Grit in a hose coupler ruins the pump, so the coupler gets a cover whenever the hose is off. The user pulls it off and pushes it on with gloves, and it must not get lost.

Distances run outwards from the front face of a steel hexagon, 28 across flats and 9 thick. In front of it is a groove of 24.7 diameter, 4 wide, then a ring of 25.5 diameter to 9. The coupler's hexagon, 21 across flats, fills 10.5 to 16.5, and its 18 diameter nose ends at 31.5. Behind the steel hexagon is a plain neck, up to 17.5 in diameter and 10 long, free for anchoring.

There is open air all round for 40 mm from the axis, except beside the neck, where a flange lies 32.5 mm below the axis. Hydraulic oil drips on it, and it must stay pliable outdoors. 2,000 a year; it should cost little.

Cap, strap and anchor loop are one moulding in TPE, since it must stretch in two places and nothing should need assembling. The grade is a soft polyether TPU, about 80 Shore A and UV-stabilised, which stands oil and frost; common styrenic TPE swells in hydraulic oil, and the bead would work loose.

At the mouth a 4 mm bead, 24.7 mm inside, stretches 3% over the 25.5 mm ring and closes into the groove. Past it the cap is 25.5 mm inside, which clears the coupler hexagon's 24.2 mm corners. From 17 mm on it narrows to 20 mm round the nose. The inside is 32 mm deep, 0.5 mm beyond the nose's end.

Walls are 2 mm in the dome and 2.75 mm in the skirt. A rim 35 mm across and 3 mm high gives gloved fingers something to pull.

The loop is 24.7 mm inside and 1.6 mm thick. It is stretched once over the hexagon's corners and then stays on the neck. A strap 10 x 1.6 mm runs in one bow from the loop to the dome. The mould parts along the axis, and one side core forms the inside and the loop's hole.

CAD program (OpenSCAD, mm):

```openscad
// Dust cap.

$fn = 96;

ADAPTER_D = 25.5;
CAP_D = 31;
CAP_RIM_D = 35;
CAP_DOME_D = 24;
CAP_SKIRT = 17;
CAP_RIM = 3;
CAP_L = 34;
CAP_WALL = 2;
CAP_BORE = ADAPTER_D - 0.8;  // its bead stretches over the adapter's ring and closes into the groove behind
CAP_GROOVE = 4;
STRAP_W = 10;
STRAP_T = 1.6;
STRAP_RUN = 13;
TETHER_Z = -12.5;

function point(corner) = [corner[0] / 2, corner[1]];
function unit(v) = v / norm(v);

// Arc of radius r in the square corner p, between its neighbours a and b
function rounded(a, p, b, r) =
    let (u = unit(a - p), v = unit(b - p), steps = $fn / 4)
    [for (i = [0 : steps])
        let (t = 90 * i / steps)
        p + r * (u + v) - r * (v * cos(t) + u * sin(t))];

// Revolves an outline of [diameter, z] about Z; a third number rounds that square corner.
module turned(outline) {
    n = len(outline);
    rotate_extrude()
        polygon([
            for (i = [0 : n - 1])
                let (p = point(outline[i]))
                each len(outline[i]) == 3
                    ? rounded(point(outline[(i + n - 1) % n]), p, point(outline[(i + 1) % n]), outline[i][2])
                    : [p]
        ]);
}

CAP_OUT = [
    [CAP_D, 0],
    [CAP_D, CAP_SKIRT],
    [CAP_RIM_D, CAP_SKIRT, 1],
    [CAP_RIM_D, CAP_SKIRT + CAP_RIM, 1],
    [CAP_DOME_D, CAP_SKIRT + CAP_RIM],
    [CAP_DOME_D, CAP_L, 3],
    [0, CAP_L]
];
CAP_IN = [
    [0, CAP_L - CAP_WALL],
    [CAP_DOME_D - 2 * CAP_WALL, CAP_L - CAP_WALL, 1],
    [CAP_DOME_D - 2 * CAP_WALL, CAP_SKIRT],
    [ADAPTER_D, CAP_SKIRT],
    [ADAPTER_D, CAP_GROOVE],
    [CAP_BORE, CAP_GROOVE - 0.5],
    [CAP_BORE, 0]
];

module band(inner, outer, z, height) {
    turned([[inner, z], [outer, z], [outer, z + height], [inner, z + height]]);
}

module strap() {
    r = (CAP_L - TETHER_Z) / 2;
    rotate([90, 0, 90])
        linear_extrude(STRAP_W, center = true) {
            translate([-STRAP_RUN, (CAP_L + TETHER_Z) / 2])
                intersection() {
                    difference() {
                        circle(r);
                        circle(r - STRAP_T);
                    }
                    translate([-2 * r, -r])
                        square(2 * r);
                }
            translate([-STRAP_RUN, CAP_L - STRAP_T])
                square([STRAP_RUN, STRAP_T]);
        }
}

union() {
    turned(concat(CAP_OUT, CAP_IN));
    band(CAP_BORE, CAP_D, TETHER_Z, STRAP_T);
    strap();
}
```
